- Carries a vacuum suction pad under a robot and leads the pad's air out sideways.
- Datum: the top face of the aluminium plate below, on which this part seats.
- Plate: 11.5 thick, threaded M10 x 1 right through. An O-ring, 11 bore and 1.5 cord, lies in a recess 14.2 across and 1.2 deep at the top. Tightening torque is 10 N m, by spanner.
- Pad: starts 11.5 below datum, with a centre hole of 8 mm and a 45-degree mouth of 10.6. This part must centre it.
- Robot: a solid M10 x 1.5 stud from above, projecting 10 mm.
- Air: an R 1/8 fitting from the side, with up to 7.4 mm of thread entering. The shop cuts parallel threads only.
- Height above datum: at most 45.
- Pull: 427 N, at up to -85 kPa.
- Quantity: 3,000 a year.

Two crossing holes set the size of this part. The port's 10.4 mm mouth needs a flat to sit on. A 21 mm hexagon gives 11.2 between its rounded corners; a 19 mm one would give about 10.

Brass hexagon bar brings the spanner faces with it, turns easily and gives durable threads. Nickel plating protects it.

The robot's thread is full for 11 mm, in a flat-bottomed hole 15.5 deep. That leaves 1.6 mm to the port's thread, where a pointed drill would leave about 0.6. The port is parallel Rp 1/8 with 8 mm of full thread, and takes the taper fitting with sealant.

A 4 mm passage rises from the tip into the port. The thinnest loaded section is the thread relief, 8.6 mm across: 45.5 mm² carries 427 N at 9.4 MPa, and tightening adds about 110 MPa.

Below the M10 x 1 thread, a 7.8 mm nose centres the pad with 0.1 mm of play each side. The flat shoulder closes the O-ring's recess.

The model, in CadQuery:

```python
"""Stem. The origin is the middle of the shoulder that seats on the plate."""

import math
import cadquery as cq

PLATE_T = 11.5
STEM_AF, STEM_H, STEM_CHAMFER_ANGLE, SHOULDER_D = 21, 37, 30, 23.6
STEM_CORNER_R = 0.8  # the drawn bar's own corners
PAST_CORNERS_D = 25  # just over the hexagon's corners
MOUNT_D, MOUNT_PITCH, MOUNT_MOUTH_D = 10, 1.5, 10.6  # female M10 x 1.5, ISO 261
MOUNT_THREAD_H, MOUNT_TAP_LEAD = 11, 1.5  # full thread; a bottoming tap's lead in pitches
MOUNT_DRILL_D, MOUNT_DRILL_H = 8.5, 15.5  # flat-bottomed, which keeps a wall to the port
MOUNT_TAP_H = MOUNT_THREAD_H + MOUNT_TAP_LEAD * MOUNT_PITCH
SPIGOT_D = 10
SPIGOT_L = PLATE_T
NECK_D, NECK_L = 8.6, 1.5  # thread relief
PILOT_D, PILOT_L, PILOT_CHAMFER = 7.8, 4, 0.5  # centres the pad
PASSAGE_D, PASSAGE_H, PASSAGE_MOUTH_D = 4, 29, 4.6
PORT_D = 9.728
PORT_Z, PORT_MOUTH_D = 15, 10.4  # on the rear face
PORT_THREAD_H, PORT_RUN_OUT = 8, 1  # full thread, of which the longest R 1/8 fitting takes 7.4
PORT_DRILL_D, PORT_DRILL_H = 8.5, 12.5  # the threading tool tops the crests to the minor diameter, 8.495 to 8.637
DRILL_POINT = 140


def tan(degrees):
    return math.tan(math.radians(degrees))


def point_length(drill_d):
    return drill_d / 2 / tan(DRILL_POINT / 2)


def half_section(corners):
    """A section to revolve about Z, through corners (r, z)."""
    return cq.Workplane("XZ").polyline(corners).close()


def tapped_hole(d, depth, drill_d, drill_depth, mouth_d, flat=False):
    """A blind tapped hole down from the origin: countersink, thread with its run-out, tap drill and its point."""
    return half_section([
        (0, 0), (mouth_d / 2, 0), (d / 2, (d - mouth_d) / 2), (d / 2, -depth), (drill_d / 2, -depth),
        (drill_d / 2, -drill_depth), (0, -drill_depth - (0 if flat else point_length(drill_d))),
    ]).revolve(360, (0, 0, 0), (0, 1, 0))


tip_z = -SPIGOT_L - PILOT_L
turned = half_section([
    (0, STEM_H), (STEM_AF / 2, STEM_H),
    (PAST_CORNERS_D / 2, STEM_H - (PAST_CORNERS_D - STEM_AF) / 2 * tan(STEM_CHAMFER_ANGLE)),
    (PAST_CORNERS_D / 2, (PAST_CORNERS_D - SHOULDER_D) / 2), (SHOULDER_D / 2, 0),
    (NECK_D / 2, 0), (NECK_D / 2, -NECK_L), (SPIGOT_D / 2, -NECK_L), (SPIGOT_D / 2, -SPIGOT_L),
    (PILOT_D / 2, -SPIGOT_L - (SPIGOT_D - PILOT_D) / 2), (PILOT_D / 2, tip_z + PILOT_CHAMFER),
    (PILOT_D / 2 - PILOT_CHAMFER, tip_z), (0, tip_z),
]).revolve(360, (0, 0, 0), (0, 1, 0))
passage = half_section([
    (0, tip_z), (PASSAGE_MOUTH_D / 2, tip_z), (PASSAGE_D / 2, tip_z + (PASSAGE_MOUTH_D - PASSAGE_D) / 2),
    (PASSAGE_D / 2, tip_z + PASSAGE_H), (0, tip_z + PASSAGE_H + point_length(PASSAGE_D)),
]).revolve(360, (0, 0, 0), (0, 1, 0))
mount = tapped_hole(MOUNT_D, MOUNT_TAP_H, MOUNT_DRILL_D, MOUNT_DRILL_H, MOUNT_MOUTH_D, flat=True)
port = tapped_hole(PORT_D, PORT_THREAD_H + PORT_RUN_OUT, PORT_DRILL_D, PORT_DRILL_H, PORT_MOUTH_D)
stem = (
    cq.Workplane("XY", origin=(0, 0, tip_z))
    .polygon(6, STEM_AF / math.cos(math.pi / 6))
    .extrude(STEM_H - tip_z)
    .edges("|Z")
    .fillet(STEM_CORNER_R)
    .intersect(turned)
    .cut(passage)
    .cut(mount.translate((0, 0, STEM_H)))
    .cut(port.rotate((0, 0, 0), (1, 0, 0), -90).translate((0, STEM_AF / 2, PORT_Z)))
)

result = stem
```
